Design the landing skid for a 106 kg spreading drone, one per side and preferably the same piece for both.

- It lies in a plane that leans 9.6° inward. In that plane, a runs rearward from the craft's middle and h up from the ground.
- It plugs into two sockets of 26.3 mm bore, with mouths at (a, h) = (-310, 415) and (311, 555). Both bores lean 6° forward at the top and take 60 mm of leg.
- M5 cross bolts pass fore and aft, 16 and 44 mm above each mouth.
- Granules fly out sideways 81 to 92 mm above the ground: from a = -120 to 160 keep above 95 mm.
- A ridge between the front and rear feet must not carry weight.
- Worst landing: the full 1,040 N on one skid, 520 N a leg.
- Wet ground, fertiliser, daily washing. 800 a year.

One continuous tube gives both legs, both feet and the bridge between them without a joint: 26 x 2 mm, 6061-T6. It is bent soft on a mandrel and then aged. All ten bends share one radius, 52 mm, and lie in one plane, so the same skid also serves the other side.

- The two ends are parallel, so they slide into their sockets together; their edges are chamfered 1 mm.
- Only two short feet touch the ground. Between them the tube rises, and its underside stands 103 mm up, over ridges and over the granules.
- The rear leg bulges rearward and leans inward, which together put the load up to 110 mm off its axis. 520 N then gives 57 N m; over 841 mm³ that is 68 MPa.

That figure is static, so a drop test must show what an impact adds. Four 5.5 mm cross holes are drilled in a jig for the bolts.

Wash water and fertiliser get in past the bolts, and without a drain each foot could hold about 0.12 litres. So each has a 5 mm hole through its lower wall, in the middle of its flat, at a = -310 and 338, drilled before the tube is painted. Both holes lie in the skid's plane, so that it still serves either side. The lean puts the lowest line of the bore 1.8 mm beside their axes: a 5 mm hole reaches it, a 3 mm hole would not. The holes rest on the ground, so the daily wash must clear them of mud.

CAD program (CadQuery, mm):

```python
"""Skid. x is the brief's a; y is its h less 13 mm, since y = 0 is the centre line of the feet."""

import math
import cadquery as cq


def sin(a): return math.sin(math.radians(a))


def cos(a): return math.cos(math.radians(a))


SIDES = (1, -1)
UP = (0, 0, 1)
SKID_D, SKID_WALL, SKID_R, SKID_LEAD = 26, 2, 52, 1
SOCKET_TILT = 6
SOCKET_MOUTH = {-1: (-310, 402), 1: (311, 542)}
SKID_ARCH = 104
SKID_CORNERS = [(-401, 147), (-373, 0), (-272, 0), (-142, SKID_ARCH), (180, SKID_ARCH), (297, 0), (410, 0), (418, 267)]
SKID_INSERT, SKID_NECK, SOCKET_BOLTS = 60, 19, (16, 44)
SOCKET_PAD = (42, 14)


def skid_path():
    """Corners of the tube's centre line. Both ends are parallel, so that they slide into their sockets together."""
    end = lambda sy, v: (SOCKET_MOUTH[sy][0] - v * sin(SOCKET_TILT), SOCKET_MOUTH[sy][1] + v * cos(SOCKET_TILT))
    return [end(-1, SKID_INSERT), end(-1, -SKID_NECK), *SKID_CORNERS, end(1, -SKID_NECK), end(1, SKID_INSERT)]


def socket_holes(sy):
    x, y = SOCKET_MOUTH[sy]
    reach = SOCKET_PAD[0] / 2
    mouth = cq.Plane(
        origin=(x + reach * cos(SOCKET_TILT), y + reach * sin(SOCKET_TILT), 0),
        xDir=(-sin(SOCKET_TILT), cos(SOCKET_TILT), 0),
        normal=(-cos(SOCKET_TILT), -sin(SOCKET_TILT), 0),
    )
    return cq.Workplane(mouth).pushPoints([(z, 0) for z in SOCKET_BOLTS]).circle(5.5 / 2).extrude(SOCKET_PAD[0])


path = cq.Wire.makePolygon([cq.Vector(x, y, 0) for x, y in skid_path()]).fillet(SKID_R)
start = cq.Plane(origin=(*skid_path()[0], 0), xDir=UP, normal=(sin(SOCKET_TILT), -cos(SOCKET_TILT), 0))

skid = (
    cq.Workplane(start)
    .circle(SKID_D / 2)
    .circle(SKID_D / 2 - SKID_WALL)
    .sweep(path, transition="transformed")
)
skid = skid.faces("%PLANE").edges(cq.selectors.LengthNthSelector(-1)).chamfer(SKID_LEAD)

for sy in SIDES:
    skid = skid.cut(socket_holes(sy))

# through the lower wall only, in the middle of each foot
drains = cq.Workplane("XZ").pushPoints([(-310, 0), (338, 0)]).circle(5 / 2).extrude(SKID_D)

result = skid.cut(drains)
```
